Hold a flooded electric motor in the middle of a thruster's duct, under sea water. Eight a year.

Datum: your front face on the axis, z forward, y up.
- Bearing tube: 19.9 mm across with one flat 9 mm above the axis. It enters from aft, up to its shoulder at z = -19.
- The turning hub behind you, 60 mm across, starts at z = -21.5; the blades start at z = -38.
- Duct: four pockets at 45 degrees to the vertical, 12.4 mm wide, out to radius 64.2, with a shoulder at z = -32. A 3.5 mm screw comes in through each at z = -25.
- Nose cone on your front: 60 mm across, two 3.5 mm screws at x = ±21, five 5 mm water holes at radius 20, at 45, 135, 235, 270 and 305 degrees from +x.
- Motor lead: 12 mm, entering at y = 20; its end must be sealed here, and three 4.6 mm cores go on aft.

Thrust 110 N, peak torque 3 N m.

Hub, arms and lead pocket make one intricate piece, and at eight a year printing it solid in PETG is the cheap way. Epoxy paint seals it.

The hub is a cup 60 mm across and 20 mm long, 1.5 mm short of the turning hub. A boss inside takes the bearing tube in a bore with 0.2 mm of play for adhesive, and the flat carries the torque.

Four elliptical arms sweep aft to the feet. They are 18 x 8 mm at the hub and 13 x 7 mm at the foot, long side fore and aft, to stand up to thrust and let the water pass. Each carries 27.5 N over 22 mm: about 5 MPa at the foot.

The feet are 12 mm wide and 14 mm long, with 2.8 mm pilot holes. A pocket of 18 x 13.6 mm round the lead is filled with resin, which seals the jacket. It narrows toward the coils to guide the cores. Five holes let cooling water through.

The model, in CadQuery:

```python
"""Motor base. Hub, a boss for the bearing tube, a pocket for the lead, and four swept arms."""

import math
import cadquery as cq

SIDES = (-1, 1)  # starboard, port
GLUE = 0.05


def cos(angle):
    return math.cos(math.radians(angle))


def sin(angle):
    return math.sin(math.radians(angle))


HUB_R, HUB_L, HUB_WALL, DISC_T = 30, 20, 3, 6
ARM_ANGLES, FOOT_Z, FOOT_L, FOOT_W, FOOT_R, PRINT_PLAY = (45, 135, 225, 315), -25, 14, 12, (52, 64), 0.2
INLET_D = 5
INLET_R = 20
STATOR_BORE = 20
STATOR_FLAT, SHOULDER_D, SHOULDER_Z = 9, 24, -19
CONE_SCREW = 21
PILOT_D = 2.8
LEAD_Y = 20
POT, POT_WALL, JACKET_Z, POT_MOUTH, POT_MOUTH_Y = (18, 13.6), 2, -11, (16, 7.4), 17  # its jacket ends in a pocket of resin, which narrows toward the coils


def radial(angle, r, z):
    """A place on a thruster whose z points outward and whose x points forward."""
    return cq.Workplane(
        cq.Plane(
            origin=(r * cos(angle), r * sin(angle), z),
            xDir=(0, 0, 1),
            normal=(cos(angle), sin(angle), 0),
        )
    )


CONE_SCREWS = [(side * CONE_SCREW, 0) for side in SIDES]
INLETS = [(INLET_R * cos(angle), INLET_R * sin(angle)) for angle in (45, 135, 235, 270, 305)]  # water passes nose cone, base, stator, bell, hub and tail cone


def keyed_seat(play):
    """The round with one flat on which stator and base sit."""
    return (
        cq.Sketch()
        .circle(STATOR_BORE / 2 - GLUE + play)
        .push([(0, STATOR_FLAT + play + STATOR_BORE / 2)])
        .rect(STATOR_BORE, STATOR_BORE, mode="s")
        .reset()
    )


def lead_pocket():
    sections = [
        cq.Sketch().rect(*size).vertices().fillet(corner).reset().moved(cq.Location((0, y, z)))
        for z, y, size, corner in ((0, LEAD_Y, POT, 5), (JACKET_Z, LEAD_Y, POT, 5), (SHOULDER_Z, POT_MOUTH_Y, POT_MOUTH, 2))
    ]
    return cq.Workplane("XY").placeSketch(*sections).loft(ruled=True)


part = cq.Workplane("XY").circle(HUB_R).extrude(-HUB_L)

for angle in ARM_ANGLES:
    arm = (
        radial(angle, HUB_R - 2, -HUB_L / 2)
        .ellipse(HUB_L / 2 - 1, 4)
        .workplane(offset=FOOT_R[0] + 0.5 - (HUB_R - 2))
        .center(FOOT_Z + HUB_L / 2, 0)
        .ellipse(FOOT_L / 2 - 0.5, 3.5)
        .loft()
    )
    foot = radial(angle, FOOT_R[0], FOOT_Z).box(
        FOOT_L, FOOT_W, FOOT_R[1] - FOOT_R[0], centered=(True, True, False)
    )
    part = part.union(arm).union(foot)

hollow = cq.Workplane("XY", origin=(0, 0, -DISC_T)).circle(HUB_R - HUB_WALL).extrude(-HUB_L)
shoulder = cq.Workplane("XY").circle(SHOULDER_D / 2 + 1).extrude(SHOULDER_Z)
pot = cq.Workplane("XY", origin=(0, 0, SHOULDER_Z)).box(
    POT[0] + 2 * POT_WALL, HUB_R - HUB_WALL, -SHOULDER_Z, centered=(True, False, False)
)
screw_posts = cq.Workplane("XY").pushPoints(CONE_SCREWS).circle(6.5).extrude(-(HUB_L - 3))

part = (
    part.cut(hollow)
    .union(shoulder)
    .union(pot)
    .union(screw_posts)
    .pushPoints(CONE_SCREWS)
    .circle(PILOT_D / 2)
    .cutBlind(-(HUB_L - 6))
    .cut(cq.Workplane("XY").placeSketch(keyed_seat(PRINT_PLAY)).extrude(SHOULDER_Z))
    .cut(lead_pocket())
    .pushPoints(INLETS)
    .circle(INLET_D / 2)
    .cutBlind(-DISC_T)
)

for angle in ARM_ANGLES:
    part = part.cut(radial(angle, FOOT_R[1], FOOT_Z).circle(PILOT_D / 2).extrude(-11))

result = part
```
